Turning hose connection of a suction pool cleaner.

- Datum: the flat land of a polyethylene bush; heights go outward toward the hose.
- Bush: bore 38.7 mm, 7.5 mm deep, land 43 mm across. The spigot turns in it.
- A retaining nut has its shoulder at 3.1 and a 41.3 mm bore up to 5.5.
- A guard hoop turns on the spigot. Its hub has a 41.3 mm bore and six snap fingers, whose barbs reach in to 19.8 mm radius between 6.5 and 12.3. Its three keys, at 19.55 mm radius, lie between 30 and 32.5 and must not pass further down.
- Hose: female cuff of 38 mm, 32 mm deep.
- Loads: 50 N from the hose, along the axis or sideways; 0.3 bar of suction inward.
- Stones of 15 mm pass through.
- Chlorinated water, sun, no grease.

One acetal moulding does four jobs in a row, because acetal slides on the bush, the nut and the hoop without grease. Sun and chlorine attack plain acetal, so the grade must be one stabilised against both.

A 49 mm flange, 2.5 mm thick, sits under the nut with 0.6 mm of end play. Below it a skirt 7 mm long runs in the bush with 0.25 mm of play. Above it the journal is 40.8 mm across, with a 6 mm groove for the hoop's barbs. It ends in a 2 mm cone that spreads the fingers as the hoop goes on, and the shoulder there stops the keys.

The hose end is 32 mm long and tapers from 38.6 to 37.4 mm, so it wedges in a 38 mm cuff.

The bore is never under 32.4 mm. Between flange and hose the groove is the thin place, with a 2.4 mm wall. A sideways pull of 50 N at the tip, 59 mm away, bends it with 2950 / 2370 = 1.2 MPa. It is injection moulded along its axis, which keeps parting lines off journal and skirt; two slides form the groove.

The model, in build123d:

```python
"""Swivel spigot. Z runs along its axis toward the hose; the bush's land, the brief's datum, is at Z = 627.5 (SPIGOT_FLANGE)."""

from build123d import *

LEAD_IN = 0.5
PLAY = 0.25
HEAD_END = 625
WASHER_BORE = 38.7
WASHER_THICK = 2.5
SPIGOT_FLANGE, SPIGOT_FLANGE_R, SPIGOT_FLANGE_THICK, SPIGOT_SKIRT = HEAD_END + WASHER_THICK, 24.5, 2.5, 7
JOURNAL_R, JOURNAL_END, GROOVE_R, GROOVE, SPIGOT_BORE_R = 20.4, 656.5, 19.55, (634, 640), 16.2
JOURNAL_LEAD = 2  # the journal's shoulder is a cone, which spreads the hoop's fingers as it goes on
CUFF_D, CUFF_TAPER, CUFF_START, CUFF_LENGTH = 38, 0.3, 661, 32  # wedges in the cuff of a 38 mm (1 1/2 in) pool hose


def outline(points, plane=Plane.XZ):
    with BuildSketch(plane) as sketch:
        with BuildLine():
            Polyline(points, close=True)
        make_face()
    return sketch.sketch


def turned(points, plane=Plane.XZ):
    """A solid of revolution through (radius, height)."""
    with BuildPart() as solid:
        revolve(outline(points, plane), Axis(plane.origin, plane.y_dir))
    return solid.part


def spigot_bore():
    """(radius, along) from the skirt's mouth to the tip."""
    return [(SPIGOT_BORE_R + 1.2, SPIGOT_FLANGE - SPIGOT_SKIRT), (SPIGOT_BORE_R, CUFF_START + CUFF_LENGTH)]


skirt, foot, flange_r = WASHER_BORE / 2 - PLAY, SPIGOT_FLANGE - SPIGOT_SKIRT, SPIGOT_FLANGE_R
shoulder, tip = SPIGOT_FLANGE + SPIGOT_FLANGE_THICK, CUFF_START + CUFF_LENGTH
with BuildPart() as spigot:
    add(turned([(skirt - 0.6, foot), (skirt - 0.1, foot + LEAD_IN), (skirt, SPIGOT_FLANGE), (flange_r, SPIGOT_FLANGE),
                (flange_r, shoulder), (JOURNAL_R + 0.05, shoulder), (JOURNAL_R, GROOVE[0]), (GROOVE_R, GROOVE[0]),
                (GROOVE_R, GROOVE[1]), (JOURNAL_R, GROOVE[1]), (JOURNAL_R - 0.2, JOURNAL_END - JOURNAL_LEAD),
                (CUFF_D / 2 + CUFF_TAPER + 0.05, JOURNAL_END), (CUFF_D / 2 + CUFF_TAPER, CUFF_START),
                (CUFF_D / 2 - CUFF_TAPER, tip - 1), (CUFF_D / 2 - 1, tip), *spigot_bore()[::-1]]))

result = spigot.part
```
